A quadcopter's battery bay needs a cross member at its front end, to join the two front arms' corner pieces and carry the power board. Datum: x from the centreline, z from the ground, in mm.

- Corner pieces: 4 mm pins at x = ±72.5, z = 312 and 360. Each may push 460 N sideways. The corners' fillets begin at x = ±77.5.
- Skin: its inner surface is given, with 1 mm of elastic adhesive all round. The flat of the belly is at z = 292.
- Power board: M3 posts at x = ±46, z = 316 and 358. Its sockets must be reached from the bay.
- Battery plug: 42 wide, its leads and its two 9 mm grommets (x = ±18) centred at z = 306, on a plate held by M3 nuts at x = ±30, z = 306.
- Bay cover: 3 mm push rivets at x = ±60, z = 308 and 372.
- Payload lead: a way 13 x 6.5 at the belly, x = -38.
- 150 needed yearly.

Everything this plate does lies in one plane, so it is a flat laser cutting of 1.5 mm 6061-T6, anodised for bonding. A pin's 460 N on 4 x 1.5 mm bears at 77 MPa, which the sheet takes easily.

The plate is 154 mm wide, which leaves 2.4 mm of metal outside the pin holes and stops short of the corners' fillets. Its outline follows the skin 1 mm inside. Two feet, each 10 mm wide, stand on the flat of the belly.

The main window is 100 x 60 mm, so that hands reach the board's sockets. It narrows to 46 mm lower down, where the battery's leads pass. Four tabs reach into the window to carry the board's posts; the lower two run down to the sill. Window corners have a 1.9 mm radius. The pin holes are 4.2 mm, to leave room for glue. The two holes for the plug plate's nuts are 4.25 mm, +0.08/-0: the shank of a self-clinching M3 nut may measure 4.22 mm, so a 4.2 mm hole would be up to 0.02 mm too tight.

The part in build123d (millimetres):

```python
"""Front frame, drawn lying flat: x is the brief's x, y is the brief's z, and the thickness runs up z, toward the nose.

With side = 1 the same lines cut the rear frame, which also takes the seat of the battery's latch.
"""

from bisect import bisect
from functools import cache
from itertools import accumulate
from math import cos, dist, hypot, pi, radians, sin, sqrt
from build123d import *

ROTOR_X, ROTOR_Y = 402, 397
ARM_Z = (336, 373)  # the rear arms stand higher, so that they fold over the front ones
ARM_REACH = 335  # from the end of a stub to the rotor axis, at 45 degrees
STUB_X, STUB_Y = ROTOR_X - ARM_REACH / sqrt(2), ROTOR_Y - ARM_REACH / sqrt(2)
CORNERS = [(1, -1), (-1, -1), (1, 1), (-1, 1)]  # arms 1 to 4
GLUE = 0.1  # all round a bonded pin, and under the feet
WALL, BOND = 2, 0.2  # BOND: the glue line at a trimmed edge of the skin
BEDDING = 1  # of elastic adhesive between the frame and the skin's unmoulded inside, whose wall varies by 0.4
STUB_D = 32
BELLY_Z, ROOF_Z, ROOF_PEAK_Y = 290, 413, 45
HULL_HALF_W, HULL_HALF_L, HULL_FULLNESS = (117, 114), (196, 190), (4.4, 3)
CHINE_Z, CHINE_R = (335, 371), 10  # the widest line
TUMBLEHOME, UNDERCUT = 0.3, (0.38, 0.33)  # slope of the sides above and below it
ROOF_CROWN, ROOF_FALL, NOSE_DROOP = 17, (26, 19), 40
BELLY_RISE, BELLY_FLAT_L = (5, 32), (120, 110)
SHOULDER_BLEND, BILGE_BLEND, STUB_BLEND = 24, 28, (42, 65)
PLATE_T = 1.5
FRAME_Y = 119
FRAME_W = 154
FRAME_WINDOWS = ((100, 313, 373), (108, 311, 375))  # width, bottom, top
PLUG_WINDOW, LEAD_NOTCH, LEAD_X, FRAME_TAB_W = (46, 301), (13, 6.5), -38, 8  # the front frame's ways for the battery's plug and the payload lead
FRAME_FEET = [(-25, -15), (15, 25)]
CLEAT_ZS = ((-24, 24), (-28, 14))
CLEAT_PIN = (72.5, 109.5)
FRAME_PIN_D = 4
BULKHEAD_FIXINGS = [(x, z) for x in (-60, 60) for z in (308, 372)]  # push rivets in the bay's front cover, which comes off in service; screws in its rear cover
PUSH_RIVET_D = 3.1
PLUG_PLATE_SCREWS = [(x, 306) for x in (-30, 30)]
BOARD_POSTS = [(x, z) for x in (-46, 46) for z in (316, 358)]
LATCH_Z = 409
LATCH_SEAT_R = 17
LATCH_SEAT_T = 9
LATCH_SEAT_SCREWS = [(x, 393) for x in (-11, 11)]
PDB_Z = (BOARD_POSTS[0][1] + BOARD_POSTS[1][1]) / 2


def plane_y(y):
    """Sketch plane at y: u is x, v is z, and it looks toward -y."""
    return Plane.XZ.offset(-y)


def plane_z(z):
    return Plane.XY.offset(z)


CLEATS = [[(sx, sy, ARM_Z[sy > 0] + z) for z in CLEAT_ZS[sy > 0]] for sx, sy in CORNERS]
FRAME_SEATS = [Pos(sx * CLEAT_PIN[0], sy * FRAME_Y, z) * Rot(90 * sy, 0, 0) for pair in CLEATS for sx, sy, z in pair]


def blend(a, b, size):
    """The lesser of two distances, with the corner between them rounded over size."""
    return min(a, b) - max(size - abs(a - b), 0) ** 3 / (6 * size**2)


def outside_skin(x, y, z):
    """How far a point lies outside the skin: sides, roof and belly blended into a hull."""
    rear, t = y > 0, min(max(y / 300 + 0.5, 0), 1)
    along = lambda pair: pair[0] + (pair[1] - pair[0]) * t * t * (3 - 2 * t)
    w, l, n, above = along(HULL_HALF_W), HULL_HALF_L[rear], along(HULL_FULLNESS), z - along(CHINE_Z)
    u, v = abs(x) / w + 1e-9, abs(y) / l + 1e-9
    plan = (u**n + v**n) ** (1 / n)
    sides = (plan - 1) / hypot((u / plan) ** (n - 1) / w, (v / plan) ** (n - 1) / l)
    sides += (TUMBLEHOME if above > 0 else along(UNDERCUT)) * (hypot(above, CHINE_R) - CHINE_R)
    aft = y > ROOF_PEAK_Y
    run = (y - ROOF_PEAK_Y) / (HULL_HALF_L[1] + (-ROOF_PEAK_Y if aft else ROOF_PEAK_Y))
    roof = ROOF_Z - ROOF_CROWN * (x / 100) ** 2 - ROOF_FALL[aft] * run**2 - (0 if aft else NOSE_DROOP * run**6)
    belly = BELLY_Z - 1 + BELLY_RISE[rear] * (max(abs(y) - BELLY_FLAT_L[rear], 0) / 70) ** 2
    skin = -blend(blend(-sides, roof - z, SHOULDER_BLEND), z - belly, BILGE_BLEND)
    for k, sy in enumerate((-1, 1)):
        dx, dy = abs(x) - STUB_X, sy * y - STUB_Y
        fade = max(-(dx + dy) / sqrt(2) - 60, 0) ** 2 / 100
        skin = blend(skin, hypot((dx - dy) / sqrt(2), z - ARM_Z[k]) - STUB_D / 2 + fade, STUB_BLEND[k])
    return skin


def on_skin(start, way):
    """Where a line from inside meets the skin."""
    at = lambda far: [a + far * b for a, b in zip(start, way)]
    far, step = 0, 6
    while outside_skin(*at(far + step)) < 0:
        far += step
    for _ in range(16):
        step /= 2
        far += step * (outside_skin(*at(far + step)) < 0)
    return at(far)


def skin_normal(p):
    steps = [(0.1, 0, 0), (0, 0.1, 0), (0, 0, 0.1)]
    return Vector([outside_skin(*(Vector(p) + step)) - outside_skin(*(Vector(p) - step)) for step in steps]).normalized()


@cache
def skin_rib(sy, share, heading):
    """Points at even steps from roof to belly, in an upright half plane that starts on the way to a stub."""
    middle = (BELLY_Z + ROOF_Z) / 2
    start = (share * STUB_X, share * sy * STUB_Y, middle + (ARM_Z[sy > 0] - middle) * min(share / 0.6, 1))
    way = lambda a: (sin(a) * cos(radians(heading)), sin(a) * sy * sin(radians(heading)), cos(a))
    angles = [pi * k / 90 for k in range(91)]
    fine = [on_skin(start, way(a)) for a in angles]
    run = [0, *accumulate(dist(a, b) for a, b in zip(fine, fine[1:]))]
    spots = [(bisect(run, s := run[-1] * k / 28) - 1, s) for k in range(1, 28)]
    between = [on_skin(start, way(angles[i] + angles[1] * (s - run[i]) / (run[i + 1] - run[i]))) for i, s in spots]
    return [fine[0], *between, fine[-1]]


@cache
def hull(inset=0):
    """The body, or the room that lies inset inside it: each quarter is one loft from the middle planes to the end of its stub."""
    shares = [0, 0.08, 0.16, 0.24, 0.32, 0.39, 0.45, 0.5, 0.545, 0.585, 0.62, 0.65, 0.68, 0.71, 0.74, 0.77, 0.8, 0.84, 0.88, 0.92, 0.96, 1]
    faces = []
    for sy in (-1, 1):
        ribs = []
        for share in shares:
            spread = 45 + 45 * (max(share - 0.8, 0) / 0.2) ** 2
            normal = skin_normal if share < 1 else lambda p: (Vector(p) - (STUB_X, sy * STUB_Y, ARM_Z[sy > 0])).normalized()
            sides = [[Vector(p) - normal(p) * inset for p in skin_rib(sy, share, 45 + s * spread)] for s in (-1, 1)]
            ribs.append(Wire([Edge.make_spline(points, parameters=list(range(29))) for points in (sides[0], sides[1][::-1])]))
        quarter = [*Shell.make_loft(ribs).faces(), Face(ribs[-1])]
        faces += [*quarter, *(face.mirror(Plane.YZ) for face in quarter)]
    return Solid(Shell(faces)).split(plane_z(BELLY_Z + inset))


def room_section(plane):
    """What a plate of the frame may fill of a plane, in the plane's own coordinates."""
    return plane.to_local_coords(hull(WALL + BEDDING).intersect(Face.make_rect(1000, 1000, plane)).faces()[0])


def plate_feet(spans):
    for start, end in spans:
        with Locations((start, BELLY_Z + WALL + GLUE)):
            Rectangle(end - start, 3 * BEDDING, align=(Align.MIN, Align.MIN))


side = -1

width, bottom, top = FRAME_WINDOWS[side > 0]
with BuildSketch() as window:
    with Locations((0, bottom)):
        Rectangle(width, top - bottom, align=(Align.CENTER, Align.MIN))
    if side < 0:
        with Locations((0, PLUG_WINDOW[1])):
            Rectangle(PLUG_WINDOW[0], top - bottom, align=(Align.CENTER, Align.MIN))
        for x, z in BOARD_POSTS:  # tabs for the power board; the lower ones run down to the sill
            with Locations((x * (1 + width / 4 / abs(x)), z + FRAME_TAB_W / 2)):
                Rectangle(width / 2 + FRAME_TAB_W, FRAME_TAB_W if z > PDB_Z else z - PLUG_WINDOW[1], align=(Align.CENTER, Align.MAX),
                          mode=Mode.SUBTRACT)
    fillet(window.vertices(), 1.9)
with BuildPart() as frame:
    with BuildSketch():
        add(room_section(plane_y(side * (FRAME_Y + PLATE_T))))
        Rectangle(FRAME_W, 4 * ROOF_Z, mode=Mode.INTERSECT)
        plate_feet(FRAME_FEET)
        add(window.sketch, mode=Mode.SUBTRACT)
        with Locations([(seat.position.X, seat.position.Z) for seat in FRAME_SEATS if seat.position.Y * side > 0]):
            Circle(FRAME_PIN_D / 2 + GLUE, mode=Mode.SUBTRACT)
        with Locations(PLUG_PLATE_SCREWS if side < 0 else BULKHEAD_FIXINGS + LATCH_SEAT_SCREWS):
            Circle(2.125, mode=Mode.SUBTRACT)  # self-clinching nuts, 4.25 +0.08/-0, and the latch seat's screws
        if side < 0:
            for diameter, places in ((3.4, BOARD_POSTS), (PUSH_RIVET_D, BULKHEAD_FIXINGS)):
                with Locations(places):
                    Circle(diameter / 2, mode=Mode.SUBTRACT)
        with Locations((LEAD_X, BELLY_Z + WALL) if side < 0 else (0, LATCH_Z)):  # way for the payload lead, or room for the latch seat
            Rectangle(*((LEAD_NOTCH[0], 2 * LEAD_NOTCH[1]) if side < 0 else (2 * (LATCH_SEAT_R + BOND), 2 * (LATCH_SEAT_T + BOND))),
                      mode=Mode.SUBTRACT)
    extrude(amount=PLATE_T)

result = frame.part
```
